Seal the lid of a small worm gear case filled for life with soft polyglycol grease.

Positions in mm: x from the case's centre plane, y from its motor face.
- Lid: x ±54, y 0.3 to 91.7, corners rounded 5
- Case mouth: x ±50.5, y 5.7 to 88.2, with 8 mm screw bosses and 6.4 mm dowel bosses standing in it
- M4 screws: (±48.5, 19.7) and (±48.5, 75.7)
- 3 mm dowels: (−30, 5.0) and (25, 86.9)
- A lid boss, 14.4 across, reaches down into the case at (−20, 78.7)
- The boss for the lid's bearing, 26.5 across, reaches down at (2, 25.7)
- Both faces are flat, as cast. The lid's height may vary by a few tenths, since its bearing floats endwise.
- The lid comes off for repair.
- 3,000 a year

As-cast faces need a seal that fills their unevenness, and the floating bearing allows a soft one. I use 1 mm NBR sheet, which suits the grease. A steel-rule die cuts it cheaply at this volume. Squeezed by 15%, it closes to 0.85 mm.

The outline follows the lid. Between the holes, at least 3.5 mm of rubber lies between lid and case rim. The seal is narrowest on the bosses, where it keeps grease from the holes through the lid: 1.75 mm round a screw hole and 1.65 mm round a dowel hole. That is still wider than the rubber is thick, and will do for a soft grease.

The window is smaller than the case mouth, at x ±43 and y 10.2 to 82.2, so that the rubber also surrounds the bosses in the mouth. A bay 17 mm wide extends it to y 87.2 and clears the lid's smaller boss by 1.3 mm each side. The bearing's boss stands 2.3 mm clear of the window's edge.

Screw holes are 4.5 mm and dowel holes 3.1 mm. Every hole keeps more than 3 mm of rubber to the nearest edge, so the gasket doesn't tear when it is lifted off.

CAD program (CadQuery, mm):

```python
"""Lid gasket. The motor face is at y = 123.3; z = 0 is the gasket's underside."""

import cadquery as cq

SIDES = (-1, 1)
CLEAR = {3: 3.4, 4: 4.5, 5: 5.5, 6: 6.6, 8: 9}
GATE_X = -20
AXLE_Y = 172
SHIFT_ARM = 30
SHIFT_Y = AXLE_Y + SHIFT_ARM
CASE_W = 110
CASE_Y = (122, 216)
MOTOR_FACE_Y = 123.3
LID_SCREWS, LID_DOWELS = [(side * 48.5, y) for side in SIDES for y in (143, 199)], [(-30, 128.3), (25, 210.2)]
GASKET_T = 1


def corners(xs, ys):
    return [(xs[0], ys[0]), (xs[1], ys[0]), (xs[1], ys[1]), (xs[0], ys[1])]


def about(middle, width):
    return middle - width / 2, middle + width / 2


LID_OUTLINE = corners(about(0, CASE_W - 2), (MOTOR_FACE_Y + 0.3, CASE_Y[1] - 1))
GASKET_OPENING = corners(about(0, CASE_W - 24), (CASE_Y[0] + 11.5, CASE_Y[1] - 10.5))
GASKET_BAY = corners(about(GATE_X, 17), (CASE_Y[1] - 10.5, SHIFT_Y + 8.5))
GASKET_WINDOW = [*GASKET_OPENING[:3], *GASKET_BAY[1:], GASKET_BAY[0], GASKET_OPENING[3]]

# The bay's corners are rounded by 2, the opening's by 4
window = (
    cq.Workplane("XY")
    .polyline(GASKET_WINDOW).close()
    .extrude(GASKET_T)
    .edges("|Z").edges("not(<X or >X)").fillet(2)
    .edges("|Z").edges("<X or >X").fillet(4)
)

gasket = (
    cq.Workplane("XY")
    .polyline(LID_OUTLINE).close()
    .extrude(GASKET_T)
    .edges("|Z").fillet(5)
    .cut(window)
)

for places, d in ((LID_SCREWS, CLEAR[4]), (LID_DOWELS, 3.1)):
    gasket = gasket.cut(cq.Workplane("XY").pushPoints(places).circle(d / 2).extrude(GASKET_T))

result = gasket
```
